A cold chamber at -30 °C is reached through its sloping roof. The throat lines that opening and keeps the cold inner sheet from chilling the outer deck. x runs down the slope from rear to front, y from the middle, z square to the deck's underside.
- Clear opening: at least 260 x 360 mm, for two hands and for lifting out the instrument.
- Deck, z = 0 to 1.5, and inner roof sheet, z = -26.2 to -25, both have a hole x = 420.5 to 694.5, y = ±186.5.
- The foam between them is cut back to x = 415 to 700, y = ±192.
- Top: a flat seat at z = 10, 285 x 384 mm outside, for an insulated lid and for the 7 mm wide seal of a sliding window.
- Heat passing along it from deck to inner sheet: under 3 W at a 60 K difference.
- A hand must reach rearward under its rear edge, over y = ±130.
- Wiped with 70% ethanol. 150 a year.

Heat decides the material. The wall is about 1,274 mm round and has 25 mm between the warm and the cold sheet. In polyurethane 4 mm thick it passes 0.2 x 0.0051 x 60/0.025 = 2.4 W. Stainless sheet 1.2 mm thick would pass about 55 W. I cast it in soft tools, with loose cores for the side holes. Ethanol resistance is to be tested.

The wall leaves 265 x 364 mm clear and has 0.5 mm of play in the sheets' holes. Above the deck it widens to a rim 10 mm across, which hides the cut edge and gives lid and seal their flat seat.

Fourteen 2.3 mm pilot holes go outward through the wall just below the deck. Countersunk screws 9.5 mm long put 5 mm of tip under the deck, so rim and screws grip it from both sides. The foam's cut-back leaves 6 mm for them. Raised heads, 2.4 mm high, would stand inside the wall and leave only 260.2 x 359.2 mm between them, 0.8 mm less than the 360 mm asked. So all fourteen holes are countersunk 6 mm wide on the inside: the heads lie flush, and the wall's 265 x 364 mm stays clear. Behind each countersink 2.1 mm of wall is left for the thread, about two turns, so the screws are driven by hand.

The skirt is deepest at the rear, 52 mm. There it is cut away up to z = -27, over 260 to 300 mm, for the hand.

CAD program (CadQuery, mm):

```python
"""Throat."""

import cadquery as cq

SHEET = 1.52
ROOF = 25
THROAT, THROAT_HALF, THROAT_TOP, THROAT_LIP, THROAT_RIM, THROAT_DEEP = (415, 700), 192, 10, 6, 10, 52

(x0, x1), y, low = THROAT, THROAT_HALF, -ROOF - 2
middle = (x0 + x1) / 2


def block(inset, z0, z1, r):
    """An upright block, inset from the throat's outline, with its corners rounded."""
    return (
        cq.Workplane("XY", origin=(middle, 0, z0))
        .rect(x1 - x0 - 2 * inset, 2 * (y - inset))
        .extrude(z1 - z0)
        .edges("|Z")
        .fillet(r)
    )


throat = (
    block(0, SHEET, THROAT_TOP, 4)
    .union(block(THROAT_LIP, -THROAT_DEEP, SHEET, 4))
    .cut(block(THROAT_RIM, -THROAT_DEEP, THROAT_TOP, 3))
)

slope = (
    cq.Workplane("XZ")
    .polyline([(x0, -THROAT_DEEP), (x1, -THROAT_DEEP), (x1, low)])
    .close()
    .extrude(y, both=True)
)
hand = (  # for the hand that reaches rearward
    cq.Workplane("YZ", origin=(x0, 0, 0))
    .polyline([(-150, -THROAT_DEEP), (150, -THROAT_DEEP), (130, low), (-130, low)])
    .close()
    .extrude(20)
)
throat = throat.cut(slope).cut(hand)

# the screws' heads lie flush inside the wall, and their tips reach under the deck
SCREWS = (  # a plane on each inner face, looking into the opening, and the pattern on it
    ("YZ", (x0 + THROAT_RIM, 0, -1.5), (80, 1, 5, 1)),
    ("ZY", (x1 - THROAT_RIM, 0, -1.5), (1, 140, 1, 3)),
    ("ZX", (middle, THROAT_RIM - y, -1.5), (1, 105, 1, 3)),
    ("XZ", (middle, y - THROAT_RIM, -1.5), (105, 1, 3, 1)),
)
for plane, origin, pattern in SCREWS:
    face = cq.Workplane(plane, origin=origin)
    throat = throat.copyWorkplane(face).rarray(*pattern).cskHole(2.3, 6, 90, THROAT_RIM)

result = throat
```
